- Carries the tail bearing of a turning frame on top of a cast column.
- Datum: the column's milled top, under the shaft; x runs along the shaft.
- The shaft's axis must lie 90 mm above that top.
- Column: M12 threads on a 46 × 266 mm rectangle (x by y). It is hollow, and its top is open under the bearing over 197 mm along y.
- Bearing block: centre height 57.2 mm, foot 60 × 206 mm, two M16 bolts at y = ±79.5. Under it lie a 3 mm insulating plate and a shim, 2 mm thick as set.
- A sheet cover, 317 mm wide inside, slips over both ends. M6 screws hold it at x = ±32, 16 mm above the datum.
- Load: 4 kN downward, from half of a 500 kg payload and about 140 kg of frame and fixture.
- Number a year: 80.

The height stack leaves 90 − 57.2 − 3 − 2 = 27.8 mm for this piece. That is thick enough to tap, so the M16 threads go straight into it and no nuts are needed underneath.

I mill it from S235 flat bar, because both large faces count towards the shaft's height. Its length is 317 mm, so the ends back up the cover's sheet. The column's screws pass through 13.5 mm holes at y = ±133, outside the bearing's foot, which ends at 103. The saddle can therefore be fastened first and the bearing set afterwards.

The width is 96 mm, which leaves 16 mm from the cover's screws to the edge. Those M6 threads are 11 mm deep in the ends. Their drills stop about 6 mm short of the M12 holes. The column is open under the bearing, so the saddle bridges 197 mm. Taken as a beam resting on its two ends, with the 4 kN in the middle, it bends under 4000 × 197 / 4 = 197,000 N mm. Its section modulus is 96 × 27.8² / 6 = 12,400 mm³, which gives 16 MPa and a sag of 0.02 mm. That hardly loads the steel, which yields at 235 MPa.

CAD program (build123d, mm):

```python
"""Tail saddle."""

import math
from build123d import *

PITCH = {3: 0.5, 4: 0.7, 5: 0.8, 6: 1, 8: 1.25, 10: 1.5, 12: 1.75, 16: 2, 20: 2.5}  # ISO 261
CLEAR = {3: 3.4, 4: 4.5, 5: 5.5, 6: 6.6, 8: 9, 10: 11, 12: 13.5, 16: 18}  # ISO 273
INSULATION = 3
CUT = Mode.SUBTRACT
CENTRE = ((0, 0),)
SKETCH_PLANE = {"X": Plane.YZ, "Y": Plane.XZ, "Z": Plane.XY}


def spot(axis, height, point=(0, 0)):
    """A sketch point at a height along an axis. Sketches are (y, z) for X, (x, z) for Y and (x, y) for Z."""
    u, v = point
    return Vector({"X": (height, u, v), "Y": (u, height, v), "Z": (u, v, height)}[axis[-1]])


def heading(way):
    return spot(way, -1 if way[0] == "-" else 1)


def facing(way, height, point=(0, 0)):
    """The place at a sketch point whose z looks along a way such as "-Y"."""
    return Plane(spot(way, height, point), SKETCH_PLANE[way[-1]].x_dir, heading(way)).location


def grid(du, dv, centre=(0, 0)):
    return [(centre[0] + i * du / 2, centre[1] + j * dv / 2) for i in (-1, 1) for j in (-1, 1)]


def outline(*corners):
    """A sketch through corners (u, v) or (u, v, radius)."""
    with BuildSketch(mode=Mode.PRIVATE) as sketch:
        add(Face(Wire.make_polygon([c[:2] for c in corners])))
        for u, v, *radius in corners:
            if radius and radius[0]:
                fillet(sketch.vertices().sort_by_distance((u, v, 0))[0], radius[0])
    return sketch.face()


def oblong(u0, u1, v0, v1, radius=0):
    return outline((u0, v0, radius), (u1, v0, radius), (u1, v1, radius), (u0, v1, radius))


def centred(du, dv, radius=0, centre=(0, 0)):
    return oblong(centre[0] - du / 2, centre[0] + du / 2, centre[1] - dv / 2, centre[1] + dv / 2, radius)


def prism(sketch, axis, start, end, mode=Mode.ADD, blend=0, draft=0, both=False, at=Location()):
    """Extrudes a sketch along an axis; blend rounds the edges of its end, or of both ends."""
    way = spot(axis, math.copysign(1, end - start))
    face = Pos(spot(axis, start)) * SKETCH_PLANE[axis].location * sketch
    face = face if face.normal_at().dot(way) > 0 else -face
    solid = extrude(face, abs(end - start), taper=draft, mode=Mode.PRIVATE).solid()
    if blend:
        ends = solid.edges().group_by(Axis((0, 0, 0), way))
        solid = solid.fillet(blend, ends[-1] + ends[0] if both else ends[-1])
    add(at * solid, mode=mode)


def boss(diameter, axis, start, end, points=CENTRE, mode=Mode.ADD, at=Location()):
    with Locations(*[at * facing(axis, (start + end) / 2, p) for p in points]):
        Cylinder(diameter / 2, abs(end - start), mode=mode)


def bore(diameter, axis, start, end, points=CENTRE, at=Location()):
    boss(diameter, axis, start, end, points, CUT, at)


def tap(size, axis, start, end, points=CENTRE, at=Location()):
    """Blind threads, drilled three pitches deeper."""
    bore(size, axis, start, end, points, at)
    bore(round(size - PITCH[size] + 0.01, 1), axis, start, end + math.copysign(3 * PITCH[size], end - start), points, at)


SKIRT_Z = 20
SKIRT_H = 120
DECK_Z = SKIRT_Z + SKIRT_H
PAD_T = 20
PAD_TOP = DECK_Z + PAD_T
AXIS_Z = 820
COLUMN_H = 570
PILLOW_H = 57.2
PILLOW_BOLTS = [(0, -79.5), (0, 79.5)]
SHIM_T = 2  # what is left of a pack twice as thick, peeled until the tail lies on the headstock's axis
SADDLE_W, SADDLE_T, SADDLE_BOLTS = 96, AXIS_Z - PILLOW_H - INSULATION - SHIM_T - PAD_TOP - COLUMN_H, grid(46, 266)
TAIL_COVER = (132, 320, 203)
TAIL_COVER_T = 1.5
TAIL_COVER_SCREWS = [(-32, 16), (32, 16)]

half = TAIL_COVER[1] / 2 - TAIL_COVER_T
with BuildPart() as saddle:
    prism(centred(SADDLE_W, 2 * half, 4), "Z", 0, SADDLE_T)
    bore(CLEAR[12], "Z", 0, SADDLE_T, SADDLE_BOLTS)
    bore(16, "Z", 0, SADDLE_T, PILLOW_BOLTS)
    for side in (-1, 1):
        tap(6, "Y", side * half, side * (half - 11), TAIL_COVER_SCREWS)

result = saddle.part
```
